- Links a hydraulic cylinder's rod eye to a grapple tine.
- Datum: mid-plane of the joint.
- Rod eye: two hardened bushes of 35 mm bore, each 25 mm long, with outer ends 31 mm either side of the datum.
- Tine: a 35 mm bore on both sides, starting 32 mm from the datum. One ends at 126 mm, the other at 145.
- An M8 bolt crosses the longer side, 130 mm from the datum.
- The eye swings 14° about the pin at every grip; the pin stays still in the tine.
- Load: 71.7 kN radially from the eye.
- Greased through the eye; dust, rain and knocks.
- The operator must be able to drive it out in the yard.
- 1,200 a year.

71.7 kN at the middle of a double support makes bending the first check. If each side of the tine bears over only one pin diameter, the lever is 31 mm: 35.9 kN x 31 mm / 4,140 mm³ = 269 MPa. 42CrMo4 carries that, and induction hardening gives the surface that the bushes rub on.

The pin is a plain cylinder, turned and ground to 34.8 mm. That is 0.2 mm under the bores, so it slides in by hand and comes out with a drift. At 271 mm long it ends flush on both sides and leaves no head to be knocked off.

An 8.5 mm hole, 15 mm from one end, takes the M8 bolt. The bolt stops turning and sliding and lies outside the loaded length. Both ends have 1.5 mm chamfers for entry, and 60° centre holes that carry the pin between centres for grinding.

The model, in FreeCAD:

```python
"""Rod pin. z = 0 is its end in the shorter side of the tine; the mid-plane of the joint is at z = 126."""

from math import radians, tan

import FreeCAD as App
import Part
from FreeCAD import Vector

PIN_PLAY = 0.2  # linkage pins; a pressed bush closes by 0.05
SLEEVE_OUT = 126
SLEEVE_LOCK_OUT = 145
ROD_BOLT_AT = 130
EYE_PIN_D = 35
CROSS_BOLT_HOLE = 8.5
CENTRE_DEPTH = 5  # the 60 degree centre holes in the ends of the cylinder pins
ORIGIN = Vector(0, 0, 0)


def plain_pin(d, length):
    pin = Part.makeCylinder((d - PIN_PLAY) / 2, length)
    return pin.makeChamfer(1.5, [e for e in pin.Edges if isinstance(e.Curve, Part.Circle)])


length = SLEEVE_OUT + SLEEVE_LOCK_OUT
bolt_from_end = SLEEVE_LOCK_OUT - ROD_BOLT_AT

part = plain_pin(EYE_PIN_D, length)
part = part.cut(Part.makeCylinder(
    CROSS_BOLT_HOLE / 2, EYE_PIN_D, Vector(-EYE_PIN_D / 2, 0, length - bolt_from_end), Vector(1, 0, 0)))
for origin, normal in ((ORIGIN, Vector(0, 0, 1)), (Vector(0, 0, length), Vector(0, 0, -1))):
    part = part.cut(Part.makeCone(CENTRE_DEPTH * tan(radians(30)), 0, CENTRE_DEPTH, origin, normal))

result = part
Part.show(result)
```
